Design the hollow shaft that links a small brushless motor to the oval cam of its gear, at 6,000 rpm, 0.065 N m peak and 12 N of thrust. From the cam's front face rearwards, in mm, it carries the cam (6 bore with flats 5.2 apart, 3.4 long), a seal lip on 7 from 3.8 to 5.8, an 8 x 12 x 3.5 ball bearing at 6.8, a magnet sleeve of 16 bore and 6 length at 10.4, a second such bearing at 17.1, and an encoder hub of 8.04 bore from 20.6. Inside it a 6 x 2.5 bearing goes in from the rear to sit at 15.3, steadying a separate 2.98 shaft that runs right through; nothing may reach more than 3.4 ahead of the cam. Eight hundred are needed yearly, running partly in grease.

Seal lip, cam and bearings all need hard, true seats on thin walls. The shaft is 42CrMo4: turned, flatted, hardened, ground on every seat and blackened.

The 3.5 bore clears the inner shaft by 0.26 mm a side. Two flats 5.18 apart drive the cam and still leave 0.84 mm of wall. A groove in front of the cam takes a circlip, which backs up the press fit.

Diameters step up from the front, 6, 7, 8 and 16, so cam, front bearing and magnet sleeve each go on from that end. The sleeve stops against a 17.6 collar. Low 9.2 shoulders touch only the bearings' inner rings. No wheel can grind a seat into a sharp corner: the radius it leaves could hold cam and bearings off. So each ground seat has a relief at its shoulder, 0.5 wide and 0.1 deep, which still leaves 0.89 mm of wall under the rear journal.

At the rear a 6.03 pocket, 7.3 deep, holds the steadying bearing and leaves about 1 mm of wall under the journal. The shaft is 24.6 long and starts 2 mm ahead of the cam, room enough for the clip.

CAD program (CadQuery, mm):

```python
"""Rotor shaft.

z = 0 is its front end, 2 mm ahead of the cam's front face, and z runs rearwards.
The stations named _AT count from the actuator's output face, which lies 19.2 ahead of the cam's front face.
"""

import cadquery as cq

LEAD_IN, EDGE = 0.3, 0.2
CLOSE, SLIP, BOND = 0.02, 0.03, 0.04  # play on the diameter
RING_FIT = 0.005
RING_AT = 3
RING_L = 16.2
WEB_L = 0.5
SHAFT_SEAL_BORE = 7
SHAFT_SEAL_L = 2
GEAR_GAP = 0.2
SPLINE_L = 3.6
CAM_L = 3.4
CAM_BORE = 6
CAM_FLATS = 5.2
CAM_GAP = 0.4
STATOR_L = 6
STATOR_AT = 29.6
SLEEVE_BORE = 16
JOURNAL_D = 8
BEARING_L = 3.5
WASHER_L = 0.5
STEADY_D = 6
STEADY_DEPTH = 7.3
SHAFT_AT, SHAFT_L, SHAFT_BORE, SHOULDER_D, SHOULDER_L, COLLAR_D, COLLAR_L = 17.2, 24.6, 3.5, 9.2, 0.3, 17.6, 0.4
CLIP_GROOVE_D = 5.7
CLIP_GROOVE_W = 0.8
GRIND_RELIEF_W, GRIND_RELIEF = 0.5, 0.1  # width and depth of the reliefs that let the wheel run out at the shoulders
SPLINE_AT = RING_AT + RING_L
WALL_AT = SPLINE_AT + SPLINE_L + GEAR_GAP
CAM_AT = WALL_AT - CAM_GAP - CAM_L
WASHER_AT = WALL_AT + SHAFT_SEAL_L + WEB_L
FRONT_BEARING_AT = WASHER_AT + WASHER_L
REAR_BEARING_AT = STATOR_AT + STATOR_L + COLLAR_L + SHOULDER_L


def section(points):
    """Half section of a turned shape, from (diameter, z) corners."""
    return cq.Workplane("XZ").polyline([(d / 2, z) for d, z in points]).close()


def relief(d, shoulder, way):
    """End of a ground seat, from the seat to its shoulder, which lies behind it (way 1) or ahead of it (way -1)."""
    root, start = d - 2 * GRIND_RELIEF, shoulder - way * GRIND_RELIEF_W
    return [(d, start), (root, start), (root, shoulder)]


cam, first, second = CAM_AT + CAM_L - SHAFT_AT, FRONT_BEARING_AT + BEARING_L - SHAFT_AT, REAR_BEARING_AT - SHAFT_AT
collar, hub, seat = STATOR_AT + STATOR_L - SHAFT_AT, SLEEVE_BORE - BOND, CAM_BORE + RING_FIT
pocket, floor = STEADY_D + SLIP, SHAFT_L - STEADY_DEPTH
clip, track, journal = CAM_AT - SHAFT_AT, WASHER_AT - SHAFT_AT, JOURNAL_D + RING_FIT
shaft = section([(SHAFT_BORE, 0), (seat - 2 * LEAD_IN, 0), (seat, LEAD_IN), (seat, clip - CLIP_GROOVE_W), (CLIP_GROOVE_D, clip - CLIP_GROOVE_W),
                 (CLIP_GROOVE_D, clip), (seat, clip), *relief(seat, cam, 1), (SHAFT_SEAL_BORE - 2 * EDGE, cam), (SHAFT_SEAL_BORE, cam + LEAD_IN),
                 (SHAFT_SEAL_BORE, track), (journal, track + WASHER_L),
                 *relief(journal, first, 1), (SHOULDER_D, first), (SHOULDER_D, first + SHOULDER_L), (hub - 2 * LEAD_IN, first + SHOULDER_L),
                 (hub, first + SHOULDER_L + LEAD_IN), *relief(hub, collar, 1), (COLLAR_D, collar), (COLLAR_D, collar + COLLAR_L), (SHOULDER_D, collar + COLLAR_L),
                 (SHOULDER_D, second), *relief(journal, second, -1)[::-1], (journal, SHAFT_L - LEAD_IN), (journal - 2 * LEAD_IN, SHAFT_L),
                 (pocket + 2 * EDGE, SHAFT_L), (pocket, SHAFT_L - EDGE), (pocket, floor), (STEADY_D - 1, floor), (STEADY_D - 1, floor - LEAD_IN),
                 (SHAFT_BORE, floor - LEAD_IN)]).revolve(360, (0, 0, 0), (0, 1, 0))
# Two flats drive the cam
flats = (
    cq.Workplane("XY")
    .rarray(CAM_FLATS - CLOSE + JOURNAL_D, 1, 2, 1)
    .rect(JOURNAL_D, 2 * JOURNAL_D)
    .extrude(cam)
)

result = shaft.cut(flats)
```
